Upper end of an upright, fan-cooled motor; 200 a year, dry hall. Zero is its lower rim, up positive.

The stator, 177.9 mm across, reaches up to +4. Its winding, 162 mm wide, rises to +39, and a 108 mm fan to +50; the fan's air must get out sideways. Four M8 tie rods at radius 101 on the diagonals pull everything together; their 13 mm nuts are tightened from above with a socket. A 52 x 15 mm ball bearing sits from +68 to +83 and must be free to slide, with a 1 mm (fitted) wave spring above it. It carries about 330 N.

On top, at +94, sits a 5.7 kg brake: four M8 screws at radius 76 on the diagonals, 40 N m. The shaft passes through. On the +y side a terminal box, 90 x 100 mm, seats at y = 100, centred at +48: M6 screws at x = ±25, heights 24 and 70, an earth screw at x = -12, height 22, and the winding's leads between.

A bell with bosses, lugs and a pad on one side is casting work, so it is sand-cast in A356 with draft, then turned and milled on its seats.

The bell is 190 mm across with walls about 9 mm thick. A register 178 mm wide and 4 mm deep centres it on the stator. The top is 12 mm thick, which gives the brake's M8 screws 12 mm of thread. A boss under the top holds the bearing; its bore runs on to +84, leaving the spring its 1 mm.

Two rows of slots, 104 x 11 mm, open three sides for the air. They stop short of the diagonals, so solid pillars stand beside the tie rods and carry the brake's torque down. The fourth side holds the terminal pad, with a 36 x 12 mm window for the leads.

Above each tie lug a flute of 20 mm diameter is milled up the bell, so a socket reaches the nut.

CAD program (CadQuery, mm):

```python
"""Rear shield."""

import cadquery as cq

CLEAR = {4: 4.5, 6: 6.6, 8: 9, 10: 11, 12: 13.5, 16: 17.5}
REAR_BEARING = (25, 52, 15)
SHELL_R = 95
STATOR_R = 89
REGISTER = 4
TIE_R = 101
TIE_ANGLE = 45
LUG_R = 9
TIE_SPOT = (20, 2)  # the spot face under each tie nut runs up the bell as a flute, and takes a 13 mm socket
REAR_H, REAR_BAND, REAR_LUG, REAR_TOP_T, REAR_BEARING_Z = 94, 20, (5, 22), 12, 68
VENT_LEVELS, VENT_W, VENT_L, VENT_SIDES = (37.5, 62), 11, 104, (180, 270, 0)
BOX_Y = 100
BOX_Z = 48
BOX_PAD = (33, 84)
BOX_W = 90
BOX_H = 100
BOX_HOLES = [(-25, -22), (25, -22), (-25, 24), (25, 24)]
BOX_EARTH = (-12, 26)
BOX_WINDOW = (-22, 36, 12)
BRAKE_SCREW_R = 76


def turned(points):
    """A round piece from half its section, as (r, z)."""
    return cq.Workplane("XZ").polyline(points).close().revolve(360, (0, 0, 0), (0, 1, 0))


SHIELD_ROOM_R = 85

REAR_CEILING, REAR_BOSS_Z, REAR_SEAT = REAR_H - REAR_TOP_T, REAR_BEARING_Z - 2, REAR_BEARING_Z + REAR_BEARING[2] + 1
REAR_BORE = [(0, REAR_BOSS_Z), (REAR_BEARING[1] / 2 + 0.5, REAR_BOSS_Z), (REAR_BEARING[1] / 2, REAR_BOSS_Z + 0.5), (REAR_BEARING[1] / 2, REAR_SEAT), (21, REAR_SEAT), (21, REAR_H), (0, REAR_H)]


def rear_shield_bell():
    """The cast bell, with its band, lugs, terminal pad and bearing boss."""
    low, top = REAR_LUG[0], REAR_H
    shell = turned([(0, 0), (SHELL_R, 0), (SHELL_R + 0.2, low), (SHELL_R - 0.2, REAR_BAND), (SHELL_R - 1.6, REAR_BAND + 1), (SHELL_R - 3, top), (0, top)])
    # Drafted lugs that stand out from the round shell
    ears = (
        cq.Workplane("XY", origin=(0, 0, low))
        .polarArray(TIE_R - 8, TIE_ANGLE, 360, 4)
        .slot2D(16 + 2 * LUG_R, 2 * LUG_R)
        .extrude(REAR_LUG[1] + TIE_SPOT[1] - low, taper=1.5)
    )
    pad = (
        cq.Workplane("XY", origin=(0, (70 + BOX_Y + 4) / 2, low))
        .placeSketch(cq.Sketch().rect(2 * BOX_PAD[0], BOX_Y + 4 - 70).vertices().fillet(3))
        .extrude(BOX_PAD[1] - low, taper=1)
    )
    room = (
        turned([(0, 0), (SHIELD_ROOM_R + 1, 0), (SHIELD_ROOM_R - 1.5, REAR_CEILING), (35, REAR_CEILING), (34, REAR_BOSS_Z), (0, REAR_BOSS_Z)])
        .faces(">Z")
        .edges()
        .fillet(4)
    )
    return shell.union(ears).union(pad).cut(room)


ON_PAD = cq.Plane(origin=(0, BOX_Y, BOX_Z), xDir=(1, 0, 0), normal=(0, 1, 0))
PAD_T = BOX_Y - SHIELD_ROOM_R + 5

part = rear_shield_bell().cut(turned(REAR_BORE))
part = part.cut(turned([(0, 0), (STATOR_R + 0.5, 0), (STATOR_R, 0.5), (STATOR_R, REGISTER), (0, REGISTER)]))

vents = (
    cq.Workplane("YZ", origin=(60, 0, 0))
    .pushPoints([(0, z) for z in VENT_LEVELS])
    .slot2D(VENT_L, VENT_W)
    .extrude(40)
)
for side in VENT_SIDES:
    part = part.cut(vents.rotate((0, 0, 0), (0, 0, 1), side))

ties = cq.Workplane("XY", origin=(0, 0, REAR_LUG[1])).polarArray(TIE_R, TIE_ANGLE, 360, 4)
part = part.cut(ties.circle(CLEAR[8] / 2).extrude(REAR_LUG[0] - REAR_LUG[1], combine=False))
part = part.cut(ties.circle(TIE_SPOT[0] / 2).extrude(REAR_H, combine=False))

brake_holes = (
    cq.Workplane("XY", origin=(0, 0, REAR_H))
    .polarArray(BRAKE_SCREW_R, 45, 360, 4)
    .circle(8 / 2)
    .extrude(-(REAR_TOP_T + 1))
)
part = part.cut(brake_holes)

# the terminal box's seat, its threads and the earth screw's, and the window for the winding's leads
part = part.cut(cq.Workplane(ON_PAD).rect(BOX_W, BOX_H).extrude(5))
part = part.cut(cq.Workplane(ON_PAD).pushPoints([*BOX_HOLES, BOX_EARTH]).circle(6 / 2).extrude(-PAD_T))
part = part.cut(cq.Workplane(ON_PAD).center(0, BOX_WINDOW[0]).slot2D(*BOX_WINDOW[1:]).extrude(-PAD_T))

result = part
```
